- Presses a moulded segment of 20 clear acrylic cuvettes onto its rotor, without cracking the acrylic.
- Datum: the rotor's axis, the segment's middle line and the top of its 2 mm flange. The segment spans 60°, with a neighbour at each side.
- Two M4 thumb screws at radius 133, ±15°; their shoulders are 6.4 mm across. Finger tight, about 50 N each.
- Two 3 mm pins at radius 133, -25° and 24°, stand 2 mm above the flange.
- The segment has a lifting tab up to radius 124.8. Its cuvettes open from radius 151.8 outward and must stay free.
- A cover slopes down outward above it. It leaves 18 mm above the flange at radius 134, and 7.5 mm at radius 143.
- Lab staff remove it by hand, perhaps with wet gloves. Splashes of reagent and detergent; 37 °C.
- 2,400 a year.

Screw shoulders alone would each press on about 12 mm² of acrylic, which crazes. So I spread the load with an arc-shaped strip from radius 125.5 to 143, 2 mm thick, over nearly the whole 60°. Centred on its screws, it stays at least 0.6 mm off the segment's tab and almost 9 mm off the cuvettes. Its ends stop 0.2° short, which leaves about 0.9 mm between neighbours. The screws' holes let each strip shift by 0.5 mm: it still clears the tab by 0.1 mm, and two neighbours pushed together can just touch, which does no harm.

At 2,400 a year a small two-part mould pays, and every feature draws straight up. Acetal is tough, and at 50 N the screw's shoulder presses on it with about 4 MPa.

A tab 18 mm long and 6 mm high stands in the middle to lift it by. It is 3 mm thick at its root and has 1.5° of draft. All four holes are 5 mm: the screws pass freely, and so do the pins, which locate the segment and not this part.

CAD program (build123d, mm):

```python
"""Segment clamp."""

from functools import cache
from math import acos, cos, radians, sin, tan
from build123d import *

UP = (0, 0, 1)
CUT = Mode.SUBTRACT


def polar(r, angle, about=(0, 0)):
    return about[0] + r * cos(radians(angle)), about[1] + r * sin(radians(angle))


def on_z(points, z):
    return [(x, y, z) for x, y in points]


SEGMENT_INNER = 122
THUMB_SCREWS, SEGMENT_PINS = [polar(133, a) for a in (-15, 15)], [polar(133, a) for a in (-25, 24)]


def aimed(point, way):
    return Location(Plane(point, z_dir=way))


def bosses(points, d, length, way=UP, mode=Mode.ADD):
    with Locations(*[aimed(p, way) for p in points]):
        Cylinder(d / 2, length, align=(Align.CENTER, Align.CENTER, Align.MIN), mode=mode)


def outline(*corners):
    """A face through corners (x, y), or (x, y, radius) where the corner is round."""
    points, runs = [Vector(*c[:2]) for c in corners], []
    for k, (corner, here) in enumerate(zip(corners, points)):
        if len(corner) < 3 or not corner[2]:
            runs.append((here, here, None))
            continue
        a, b = (points[k - 1] - here).normalized(), (points[(k + 1) % len(points)] - here).normalized()
        half = acos(a.dot(b)) / 2
        start, end = here + a * (corner[2] / tan(half)), here + b * (corner[2] / tan(half))
        runs.append((start, end, Edge.make_three_point_arc(start, here + (a + b).normalized() * (corner[2] / sin(half) - corner[2]), end)))
    edges = []
    for (_, end, arc), (start, _, _) in zip(runs, runs[1:] + runs[:1]):
        edges += [arc] * (arc is not None) + ([Edge.make_line(end, start)] if (start - end).length > 1e-6 else [])
    face = Face(Wire(edges))
    return face if face.normal_at().Z > 0 else -face


def pad(face, start, end, plane=Plane.XY, mode=Mode.ADD, taper=0):
    """Extrudes a sketch that lies on plane, from start to end along the plane's normal."""
    extrude(plane.offset(start) * face, abs(end - start), dir=plane.z_dir * (1 if end > start else -1), mode=mode, taper=taper)


def oblong(x0, x1, y0, y1, r=0):
    return outline((x0, y0, r), (x1, y0, r), (x1, y1, r), (x0, y1, r))


def sector(r0, r1, half_angle):
    a, b = ([polar(r, s * half_angle) for s in (-1, 0, 1)] for r in (r1, r0))
    return Face(Wire([Edge.make_three_point_arc(*a), Edge.make_line(a[2], b[2]), Edge.make_three_point_arc(*b[::-1]), Edge.make_line(b[0], a[0])]))


def clamp_body():
    with BuildPart() as part:
        pad(sector(SEGMENT_INNER + 3.5, 143, 29.8), 0, 2)
        pad(oblong(131.5, 134.5, -9, 9, 1.2), 2, 8, taper=1.5)  # a tab to lift it by
    return part.part


def clamp_cores():
    with BuildPart() as part:
        bosses(on_z(THUMB_SCREWS + SEGMENT_PINS, 0), 5, 2)
    return part.part


@cache
def make_segment_clamp():
    with BuildPart() as part:
        add(clamp_body())
        add(clamp_cores(), mode=CUT)
    return part.part


result = make_segment_clamp()
```
